- Carries three swinging blades under a robotic mower, at 2,850 rpm in either direction.
- Datum: spindle axis and the blades' underside.
- Hub above it: a flange of 42 diameter whose face is 8 up, a 13.9 pilot reaching 3 down from it, and three M4 threads on a 31 circle, in line with the blades.
- Blades: 0.6 thick, each on an M4 shoulder screw at 70 radius, 120° apart. The 6 mm shoulder ends 1.2 up, and 7 of screw follows. Each blade must be free to swing right round.
- Each blade pulls outward with 19 N; stones add blows.
- A guard's plate is 21.5 up.
- Wet grass; blades are changed several times a season.
- 20,000 a year.

Blade changes wear out threads cut in plastic, so each pivot has a boss for a metal M4 insert, 5 mm across and 8 long. The 19 N pull is small for it.

The disc is moulded in PA6-GF30, tough enough for stones. A 1.5 mm steel disc of this size would weigh π × 80² × 1.5 × 0.00785 = 237 g; this one is under half of that, and so stops sooner.

It is 160 mm across and 3 mm thick, with a 6 mm high rim and a rib in line with each pivot for stiffness. The underside lies 1.2 mm above the blades' lower face, so a 0.6 mm blade swings freely beneath it. The middle is dished up to meet the hub, which hides the three hub screws' heads above the underside, where turf can't catch them. The 14 mm bore centres on the pilot.

The model, in build123d:

```python
"""Blade disc."""

import math
from build123d import *

def tan(degrees):
    return math.tan(math.radians(degrees))


def polar(r, degrees, x=0, y=0):
    return x + r * math.cos(math.radians(degrees)), y + r * math.sin(math.radians(degrees))


DRAFT = 1.0
CLEAR = {2.9: 3.2, 3.5: 3.9, 4.2: 4.6, 3: 3.4, 4: 4.5}
INSERT_D, INSERT_L = 5.0, 8.0  # the stock M4 heat-set insert: its body and its hole; its knurls stand proud of both and are not drawn
PIVOT_R, BLADES = 70, 3  # cuts 200 wide
DISC_R, DISC_T, DISC_LOW, DISC_TOP, DISC_PCD = 80, 3, 1.2, 8, 31
HUB_PILOT_D = 14


def mitre(before, here, after):
    """Where a corner goes when both its sides move one unit to their right."""
    a, b = ((q - p).normalized().cross(Vector(0, 0, 1)) for p, q in ((before, here), (here, after)))
    return (a + b) / (1 + a.dot(b))


def outline(corners, z=0, grow=0):
    """A closed wire through corners (x, y, radius), anticlockwise, moved outward by grow."""
    points, arcs = [Vector(x, y, z) for x, y, _ in corners], []
    for k, (p, (_, _, r)) in enumerate(zip(points, corners)):
        before, after = points[k - 1], points[(k + 1) % len(points)]
        a, b = (before - p).normalized(), (after - p).normalized()
        p, half = p + mitre(before, p, after) * grow, math.radians(a.get_angle(b)) / 2
        r = max(r + math.copysign(1, b.cross(a).Z) * grow, 0.3) if r else 0
        arcs.append((p + a * r / math.tan(half), p + (a + b).normalized() * (r / math.sin(half) - r), p + b * r / math.tan(half), r))
    edges = []
    for (start, middle, end, r), following in zip(arcs, arcs[1:] + arcs[:1]):
        edges += [Edge.make_three_point_arc(start, middle, end)] if r else []
        edges.append(Edge.make_line(end, following[0]))
    return Wire(edges)


def stepped(corners, *levels):
    """A solid over one outline, through levels (z, grow)."""
    return Solid.make_loft([outline(corners, z, grow) for z, grow in levels], ruled=True)


def peg(d, root, tip, x=0, y=0, draft=DRAFT):
    """A round boss or core pin, d across at its tip."""
    h, at = abs(tip - root), Plane((x, y, root), z_dir=(0, 0, tip - root))
    return Solid.make_cone(d / 2 + h * tan(draft), d / 2, h, at) if draft else Solid.make_cylinder(d / 2, h, at)


def pin(d, z0, z1, x=0, y=0):
    return peg(d, z0, z1, x, y, 0)


def rib(a, b, root, tip, t=1.6):
    """A drafted rib from a to b in plan, t thick at its tip."""
    a, b = Vector(*a), Vector(*b)
    n = (b - a).normalized().cross(Vector(0, 0, t / 2))
    return stepped([(p.X, p.Y, 0) for p in (a + n, b + n, b - n, a - n)], (root, abs(tip - root) * tan(0.6)), (tip, 0))


BLADE_ANGLES = [90 + 360 * k / BLADES for k in range(BLADES)]
DISC_SCREWS = [polar(DISC_PCD / 2, a) for a in BLADE_ANGLES]

low, bore = DISC_TOP - DISC_T, HUB_PILOT_D / 2
pivots = [polar(PIVOT_R, a) for a in BLADE_ANGLES]
with BuildPart() as disc:
    with BuildSketch(Plane.XZ):
        Polygon((bore, low), (26, low), (44, DISC_LOW), (DISC_R, DISC_LOW), (DISC_R - 0.2, DISC_LOW + 6), (DISC_R - 2.4, DISC_LOW + 6), (DISC_R - 2.8, DISC_LOW + DISC_T),
                (44.3, DISC_LOW + DISC_T), (26.3, DISC_TOP), (bore, DISC_TOP), align=None)
    revolve()
    add([peg(2 * INSERT_D, DISC_LOW + 1, DISC_LOW + INSERT_L + 1, x, y) for x, y in pivots])
    add([rib(polar(34, a), polar(DISC_R - 1.5, a), DISC_LOW + 2.5, DISC_LOW + 5.6) for a in BLADE_ANGLES])
    add([pin(INSERT_D, 0, 12, x, y) for x, y in pivots] + [pin(CLEAR[4], 0, 12, x, y) for x, y in DISC_SCREWS], mode=Mode.SUBTRACT)

result = disc.part
```
